- **Job:** on an air-operated vacuum valve, turn the travel of an indicator rod into two switch signals, "shut" and "open", each given only within about 1 mm of its end of travel.
- **Datum:** the rod's axis and the cylinder cover's outer face, valve shut.
- **Rod:** 5.95 mm across up to 23.5 mm from the cover, then tapering to a 3 mm tip. It moves 14 mm away from the cover to open and doesn't turn.
- **Rollers:** 4.8 mm across, on opposite sides of the rod.
  - "Shut": centre 13.8 mm from the cover and 7.7 mm off the axis when pressed, 14.3 and 5.8 mm when free.
  - "Open": 34.5 and 8.2 mm pressed, 34.0 and 6.3 mm free.
- **Setting:** adjusted along the rod at assembly, then held for 5,000 cycles. Access is only from the lid side, square to both rollers; the lid is 8.5 mm off the axis.
- **Surroundings:** dry switch box, up to 80 °C.
- **Quantity:** 500 a year.

Two rollers on opposite sides of a rod suit a round cam, which works at any angle. It is turned from C360 brass bar, which cuts cleanly and needs no coating in a dry box. Tumbling takes the burrs off the edges where the rollers stand.

Both ramps are 45°, so a roller on them moves in or out about 0.8 mm per millimetre of travel. A shallower ramp would stretch the signal.

- **Land diameter, 12 mm:** the pressed "shut" roller touches the ramp's top at 7.7 − 2.4 × cos 45° = 6.0 mm radius.
- **End diameter, 8 mm:** the same roller, when free, meets the ramp at 5.8 − 1.7 = 4.1 mm radius, just above its foot.
- **Land length, 4 mm:** the rollers stand 20.7 mm apart. Less 14 mm of travel and their contact offsets of 1.7 and 1.0 mm, that leaves 4.0 mm.

The 6 mm bore slides on the rod for setting. One M3 set screw through the land clamps it, with 3 mm of wall for thread. Anaerobic threadlocker keeps the screw from working loose. A 4 mm screw stands 1 mm proud toward the lid, clear of both rollers.

The model, in build123d:

```python
"""Cam. Set with the valve shut: the "shut" roller stands on the ramp, and lets go after a millimetre of lift.

Z is the rod's axis; z = 0 is the cam's middle, 17.5 mm from the cover with the valve shut. +Y points to the lid.
"""

from build123d import *

ROD_D = 6
CAM_D = 12
CAM_L = 8
CAM_LAND = 4
CUT = Mode.SUBTRACT


def turn(*corners, mode=Mode.ADD):
    """Revolves an outline of (diameter, z) corners about Z."""
    with BuildSketch(Plane.XZ) as half:
        Polygon(*[(d / 2, z) for d, z in corners], align=None)
    revolve(half.sketch, Axis.Z, mode=mode)


def rounds(d, start, end, places=((0, 0),), plane=Plane.XY, mode=Mode.ADD, taper=0):
    """A round boss at each place, from start to end along the plane's normal."""
    with BuildSketch(plane.offset(start)) as circles:
        with Locations(*places):
            Circle(d / 2)
    extrude(circles.sketch, end - start, mode=mode, taper=taper)


def holes(d, start, end, places=((0, 0),), plane=Plane.XY):
    rounds(d, start, end, places, plane, CUT)


with BuildPart() as cam:
    turn((ROD_D, -CAM_L / 2), (ROD_D + 2, -CAM_L / 2), (CAM_D, -CAM_LAND / 2), (CAM_D, CAM_LAND / 2), (ROD_D + 2, CAM_L / 2), (ROD_D, CAM_L / 2))
    holes(3, 0, -CAM_D, plane=Plane.XZ)

result = cam.part
```
